On the outlet of a vibrating bowl a file of chips, each 5 x 2.5 x 1.2 mm, moves in a groove. One guide already roofs the outer side; this piece closes the inner side.

Datum: bowl axis; x right, y rear.
- Groove: 2.9 wide, its outer wall on radius 91.3 about (22, 0).
- The outer guide covers the first 2 mm from that wall. The slit between the guides must pass a needle but no chip.
- The bowl's thin wall stands inside, with its outer face at radius 97 about (0, -5).
- An entry cover begins just beyond the 65° ray from the datum.
- A countersunk screw, head 9 mm across, at (103.5, 5), must stay within reach.
- M4 threads at (98.8, 31) and (79.5, 59.6).
- It rests on the same flat plate that holds the groove.
- 300 a year.

The space is a crescent between the bowl's wall and the groove, and the guide fills it. Its outer edge lies 2.7 mm inside the groove's outer wall. That overlaps the groove by 0.2 and leaves a slit of 0.7, well under the chip's 1.2 thickness. Its inner edge stays 0.2 off the bowl's wall, so it drops in without filing.

It stops at y = 10. The countersunk head reaches y = 9.5, so a key can get at that screw with the guide in place. At the other end it is cut along the 65° ray.

As a flat piece without fits it is laser-cut from 2 mm 304 stainless sheet and tumbled. Two 4.5 mm holes take M4 screws; their play lets the slit be set by eye before tightening.

CAD program (FreeCAD, mm):

```python
"""Inner guide."""

from math import cos, radians, sin
import FreeCAD as App
import Part
from FreeCAD import Vector

CLEAR = {3: 3.4, 4: 4.5, 5: 5.5, 6: 6.6, 8: 8.5, 10: 11}


def polar(r, angle, centre=Vector(0, 0, 0)):
    return centre + Vector(r * cos(radians(angle)), r * sin(radians(angle)), 0)


BOWL_D = 228
TRACK_W = 12
TRACK_R = 86
LEFT = Vector(0, TRACK_W / 4, 0)
JOINT = 0.2
STEP = 0.3
FENCE_AT, FENCE_R, FENCE_START = Vector(0, -5, 0), 97, 65  # the thin wall between bowl and outlet
LEDGE_W = 2
LEDGE_Y = TRACK_R + LEFT.y + LEDGE_W  # the wall along the ledge that brings the chips to the groove, where that ledge is narrowest
LANE_R = LEDGE_Y + STEP  # the outer wall of the outlet lane
LANE_AT = Vector(22, 0, 0)
LIP, SLIT = 2, 0.7  # the guides roof the groove, so that a queue cannot rear or ride up; a needle reaches it through the slit
GUIDE_T = 2
INNER_END = 10
INNER_SCREWS = [polar(LANE_R - 8.5, a, LANE_AT) for a in (22, 46)]

# the thin wall that the outlet passes behind, and all inside it
fence = Part.makeCylinder(FENCE_R + JOINT, GUIDE_T, FENCE_AT)

# a wedge wider than the bowl, from the guide's inner end to the start of the fence
start = polar(INNER_END / sin(radians(FENCE_START)), FENCE_START)
outline = Part.makePolygon([
    start,
    Vector(BOWL_D, INNER_END, 0),
    Vector(BOWL_D, BOWL_D, 0),
    polar(BOWL_D, FENCE_START),
    start,
])
sector = Part.Face(outline).extrude(Vector(0, 0, GUIDE_T))

guide = Part.makeCylinder(LANE_R - LIP - SLIT, GUIDE_T, LANE_AT).cut(fence).common(sector)

screws = [Part.makeCylinder(CLEAR[4] / 2, GUIDE_T, p) for p in INNER_SCREWS]

result = guide.cut(screws).removeSplitter()
Part.show(result)
```
